The door of a benchtop vacuum oven hangs on a hinge leaf screwed to a 1.5 mm sheet front panel, close beside a large opening. The sheet is too thin to hold the screws or to stay flat there. This part sits behind it and does both. We build 500 ovens a year.

Datum: the middle screw, on the panel's back face; x points to the opening.

- Three M4 x 8 button-head screws at x 0, heights 0 and ±85. They first pass through the 2 mm leaf and the panel.
- The opening's edge is at x 9.75, from height −115 to 118.
- Free panel runs to x −62.25 and to heights ±180.
- Insulation board starts 5 mm behind the panel.
- The door weighs 3.1 kg. Opened square, its centre is 167 mm in front of the panel.

With the door open square, the top screw is pulled by about 3.1 × 9.81 × 167 / 170 = 30 N. That is little for an M4 thread, but the panel would give it only two turns. A plate 4 mm thick gives 4 / 0.7 = 5.7 turns. The 8 mm screw then ends 0.5 mm behind the plate, still short of the insulation.

The narrow strip of sheet beside the opening is the other weakness. The plate is 300 mm tall, so it reaches more than 30 mm past both ends of the opening and ties the strip to the full panel. At 68 mm wide it nearly fills the strip and stops 3 mm from the opening. For equal width, 4 mm steel is (4 / 1.5)³ = 19 times as stiff as the panel.

It is a plain rectangle, but flat bar comes 65 or 70 mm wide, not 68, so I have it laser cut from 4 mm S235 sheet, then drill and tap three holes. It is spot welded to the panel and powder coated with it.

The part in build123d (millimetres):

```python
"""Hinge plate. The brief's datum is at (13, 127, 4) here; y points up and z to the panel."""

from build123d import *

WIDTH = 452
T = 1.5
INSET = 4
PLATE_T, PLATE_W, PLATE_H = 4, 68, 300  # behind the hinge
CX = -34.5
DOOR = 265
LEAF_T = 2
PIN_D = 8
PIN_PLAY = 0.3
SWAGE = 0.6
HINGE_L = 254
KNUCKLE_R = (PIN_D + PIN_PLAY) / 2 + LEAF_T
HINGE_X = CX - DOOR / 2 - KNUCKLE_R - SWAGE
HINGE_SCREWS = [(13, HINGE_L / 2 + k * 85) for k in (-1, 0, 1)]
SUB = Mode.SUBTRACT


def brick(w, h, z0, z1, mode=Mode.ADD):
    with Locations((0, 0, (z0 + z1) / 2)):
        Box(w, h, abs(z1 - z0), mode=mode)


def pierce(d, places, depth=T):
    with Locations(*places):
        Cylinder(d / 2, 2 * depth, mode=SUB)


with BuildPart() as plate:
    with Locations((INSET + (PLATE_W - WIDTH) / 2 - HINGE_X, HINGE_L / 2)):
        brick(PLATE_W, PLATE_H, 0, PLATE_T)
    pierce(4, HINGE_SCREWS, PLATE_T)

result = plate.part
```
